This shaft takes power from a reduction belt and drives the main belt of a linear axis, at up to 1,125 rpm in both directions.

Positions along the shaft from the main belt's middle:
- Main pulley, -16 to 16 mm, bore 12 mm, 4 mm keyway.
- Bearing 6004 (20 x 42 x 12), 16 to 28 mm, fixes the shaft endwise.
- Bearing 6001 (12 x 28 x 8), -26 to -18 mm, with a 2 mm spacer between it and the pulley.
- Reduction pulley, 34.5 to 56.5 mm, bore 12 mm, 4 mm keyway.
- Everything but the reduction pulley is assembled on the bench, then slid into the housing from the 6004's side.
- Main belt pulls 520 N; the reduction belt pulls 94 N the opposite way at 45.5 mm. Torque 2.6 N m.
- No endwise play allowed in the stack.
- 1,500 a year.

Both pulleys have 12 mm bores, so the shaft is 11.99 mm over most of its 81.5 mm. It steps up once for the 6004's seat, 20.01 mm, and once for a 24 mm collar between that bearing and the reduction pulley.

Everything clamps against the collar. On one side go the 6004, main pulley, spacer and 6001; on the other the reduction pulley. The shaft ends 0.5 mm inside each stack, and an M5 thread in each end lets a screw and washer draw it tight. The 20 mm seat also stops 0.5 mm short, so the pulley presses on the bearing.

The 6001 carries about 310 N, which bends the shaft with 310 × 22 = 6,800 N mm at the main key seat. There the section modulus is about 130 mm³, so the stress is 52 MPa, low for C45 even in reversed bending. The shaft is turned, its two 2.5 mm deep key seats are milled, and the journals are ground between centres. Plain mouths would give the centres no seat, so each M5 thread opens in a 60° countersink, 6.5 mm across. It is 1.3 mm deep and leaves 8.7 mm of thread for the screw.

CAD program (FreeCAD, mm):

```python
"""Drive shaft."""

import FreeCAD as App
import Part
from FreeCAD import Vector

SHORT_BELT_W = 20
WHEEL_FACE = SHORT_BELT_W + 2
PULLEY_HALF = 16
SHORT_BELT_AT = 17.5  # the reduction belt's middle, from the 6004's outer face
HOUSING_W = 56
FIXED_BEARING = (20, 42, 12)
FREE_BEARING = (12, 28, 8)
SHAFT_D, SHAFT_COLLAR_D, SLIP, DRAW_GAP = 12, 24, 0.01, 0.5
FREE_AT = -18
FIXED_SEAT_D = FIXED_BEARING[0] + 0.01
FIXED_SEAT_AT = PULLEY_HALF + DRAW_GAP
WHEEL_AT = HOUSING_W / 2 + SHORT_BELT_AT - WHEEL_FACE / 2
SHAFT_TAIL, SHAFT_NOSE = FREE_AT - FREE_BEARING[2] + DRAW_GAP, WHEEL_AT + WHEEL_FACE - DRAW_GAP
KEY = 4
KEY_L = 14
KEY_SEAT = 2.5
KEYS_AT = (0, (WHEEL_AT + SHAFT_NOSE) / 2)
LEAD_IN = 0.4
CENTRE_D = 6.5  # mouth of the 60 degree seat for a grinding centre, in each end
SCREW_D, SCREW_DEPTH, PITCH = 5, 10, 0.8  # the tapped hole in each end
UP = Vector(0, 0, 1)
DOWN = Vector(0, 0, -1)
RIGHT = Vector(1, 0, 0)


def turned():
    """The shaft's outside, with its lead-in chamfers."""
    r = (SHAFT_D - SLIP) / 2
    seat_r = FIXED_SEAT_D / 2
    collar_r = SHAFT_COLLAR_D / 2
    outline = [
        (0, SHAFT_TAIL),
        (r - LEAD_IN, SHAFT_TAIL),
        (r, SHAFT_TAIL + LEAD_IN),
        (r, FIXED_SEAT_AT),
        (seat_r - LEAD_IN, FIXED_SEAT_AT),
        (seat_r, FIXED_SEAT_AT + LEAD_IN),
        (seat_r, HOUSING_W / 2),
        (collar_r, HOUSING_W / 2),
        (collar_r, WHEEL_AT),
        (r, WHEEL_AT),
        (r, SHAFT_NOSE - LEAD_IN),
        (r - LEAD_IN, SHAFT_NOSE),
        (0, SHAFT_NOSE),
    ]
    points = [Vector(x, 0, z) for x, z in outline]
    profile = Part.Face(Part.makePolygon(points + points[:1]))
    return profile.revolve(Vector(0, 0, 0), UP, 360)


def key_seat(z):
    x = SHAFT_D / 2 - KEY_SEAT
    r = KEY / 2
    half = KEY_L / 2 - r  # from the middle to the centre of each round end
    a, b = Vector(x, r, z - half), Vector(x, r, z + half)
    c, d = Vector(x, -r, z + half), Vector(x, -r, z - half)
    slot = Part.Wire([
        Part.LineSegment(a, b).toShape(),
        Part.Arc(b, Vector(x, 0, z + half + r), c).toShape(),
        Part.LineSegment(c, d).toShape(),
        Part.Arc(d, Vector(x, 0, z - half - r), a).toShape(),
    ])
    return Part.Face(slot).extrude(RIGHT * KEY)


def end_hole(z, inward):
    """A tapped hole with its core and centre seat."""
    mouth = Vector(0, 0, z)
    thread = Part.makeCylinder(SCREW_D / 2, SCREW_DEPTH, mouth, inward)
    core = Part.makeCylinder((SCREW_D - PITCH) / 2, SCREW_DEPTH + 3 * PITCH, mouth, inward)
    # centre seats: at 60 degrees, a cone is the root of 3 times as deep as it widens in radius
    seat = Part.makeCone(CENTRE_D / 2, SCREW_D / 2, (CENTRE_D - SCREW_D) / 2 * 3 ** 0.5, mouth, inward)
    return [thread, core, seat]


shaft = turned()
for z in KEYS_AT:
    shaft = shaft.cut(key_seat(z))
for z, inward in ((SHAFT_TAIL, UP), (SHAFT_NOSE, DOWN)):
    for tool in end_hole(z, inward):
        shaft = shaft.cut(tool)

result = shaft
Part.show(result)
```
